Inside a hydraulic coupler, one small part must limit a sliding sleeve's travel in both directions, and 20,000 are needed each year. It sits in a groove 1.1 mm wide with a 32.5 mm floor, cut in a 34.4 mm collar, and reaches into a longer groove with a 35.7 mm floor in the sleeve's 34.6 mm bore. The sleeve is pushed over it at assembly, with a conical mouth 36.8 mm wide, so it must close and then open again by itself; in use it stops a 23 N spring and the pull of a hand, with water and dirt about.

A part that closes once and springs back calls for an open ring of spring wire. I bend it from 301 stainless, which needs no plating against the water.

Wire of 1 mm runs freely in the 1.1 mm groove. Fitted, the ring's mean diameter is 34.7 mm, so its outside touches the sleeve groove's 35.7 mm floor. It then reaches 0.35 mm into the collar and 0.55 mm into the sleeve, and the floor keeps it from climbing out of the collar.

This fitted shape is not the shape to coil. Coiled to 34.7 mm, the ring would only touch the floor without pressing on it, and one a few tenths smaller could be wedged inward and let the sleeve go. So I coil 103 mm of wire to a free mean diameter of 35.1 ± 0.2 mm, and the program draws the ring in this free shape. It then always presses on the floor, and at no more than 36.3 mm outside it still enters the 36.8 mm mouth.

To let the sleeve pass, the wire must lie on the 32.5 mm floor, at a mean diameter of 33.5 mm. From the free 35.1 mm, that shortens the circle by π × 1.6 = 5.03 mm. The free ring spans 336 degrees, a gap of 7.35 mm, so about 2.3 mm is left when it is closed.

The part in OpenSCAD (millimetres):

```openscad
// Stop ring, drawn free, as coiled. Fitted, its mean diameter is 34.7 mm.

$fn = 96;

STOP_WIRE = 1;
STOP_RING_D = 35.1;
STOP_RING_ANGLE = 336;

module ring() {
    rotate_extrude(angle = STOP_RING_ANGLE, $fn = 240)
        translate([STOP_RING_D / 2, 0])
            circle(d = STOP_WIRE, $fn = 96);
}

ring();
```
